- Carries a track gearmotor inside a robot's hull, in line with the axle that it drives. Datum: the axle's axis and the inner face of the hull's side plate.
- Side plate: four M6 threads, at ±42 mm vertically and ±12 mm horizontally.
- Gearmotor: its face stands 53 mm from the plate. Body 66 mm in diameter, pilot 40 × 3 mm, four M5 threads on a 54 mm circle at 45 degrees, mass 2.6 kg. Its hollow shaft slides onto the axle, 20 mm in diameter, and is keyed to it.
- Between them a chain wheel turns on the axle. With its chain it needs 57 mm in diameter, and the chain leaves horizontally, between 4 and 16 mm from the plate.
- Peak torque: 50 N m, both ways.
- Dry, inside the hull. The motor must come off with hand tools.
- 120 a year, two per robot.

The chain decides the form. It has to leave sideways, so the bracket is a bridge: an 8 mm plate for the motor on two legs, above and below the axle. They stand 70 mm apart, which leaves 6.5 mm to the chain on either side.

Each leg is 14 × 38 mm. At 50 N m the pair takes about 600 N sideways each, which over 45 mm bends a leg by 27 N m and gives only about 11 MPa. The width is there for the two M6 screws, with at least 3 mm of wall beside each hole.

The M5 screws are countersunk on the chain's side. The long M6 screws enter from the motor's side, where their heads pass its body by more than 5 mm. It is milled from a block of 6061-T6, with the 40 mm pilot bored square to the plate and the legs' feet parallel to it, so the motor stands square to the side plate. The bracket doesn't centre it on the axle, as the M6 holes leave 0.3 mm of play each way. The motor's hollow shaft does that, so the M6 screws are tightened only once it is on the axle.

The model, in CadQuery:

```python
"""Motor bracket. z runs along the axle, from the motor's face at 0 to the side plate at 53; x is vertical."""

import cadquery as cq

CLEAR = {3: 3.4, 4: 4.5, 5: 5.5, 6: 6.6, 8: 9}
SINK = 2.24  # ISO 10642 head, in screw diameters
LEAD = 0.5  # lead-in chamfer

BRACKET, BRACKET_H, BRACKET_T, BRACKET_GAP, BRACKET_LEG = (98, 64), 53, 8, 70, 38
BRACKET_SCREWS = [(42, 12), (-42, 12), (42, -12), (-42, -12)]
GEARHEAD_PCD, GEARHEAD_PILOT = 54, 40


def make_motor_bracket():
    legs = cq.Workplane("XY").rect(BRACKET[0], BRACKET_LEG).extrude(BRACKET_H)
    gap = (
        cq.Workplane("XY", origin=(0, 0, BRACKET_T))
        .rect(BRACKET_GAP, BRACKET[0])
        .extrude(BRACKET_H - BRACKET_T)
    )
    return (
        cq.Workplane("XY")
        .circle(BRACKET[1] / 2 + 2)
        .extrude(BRACKET_H)
        .union(legs)
        .edges("|Z")
        .fillet(8.5)
        .cut(gap)
        # gearhead pilot and screws, from the floor of the gap
        .copyWorkplane(cq.Workplane("XY", origin=(0, 0, BRACKET_T)))
        .pushPoints([(0, 0)])
        .cskHole(GEARHEAD_PILOT, GEARHEAD_PILOT + 2 * LEAD, 90)
        .polarArray(GEARHEAD_PCD / 2, 45, 360, 4)
        .cskHole(CLEAR[5], SINK * 5, 90)
        # screws along the legs
        .copyWorkplane(cq.Workplane("XY", origin=(0, 0, BRACKET_H)))
        .pushPoints(BRACKET_SCREWS)
        .hole(CLEAR[6])
    )


result = make_motor_bracket()
```
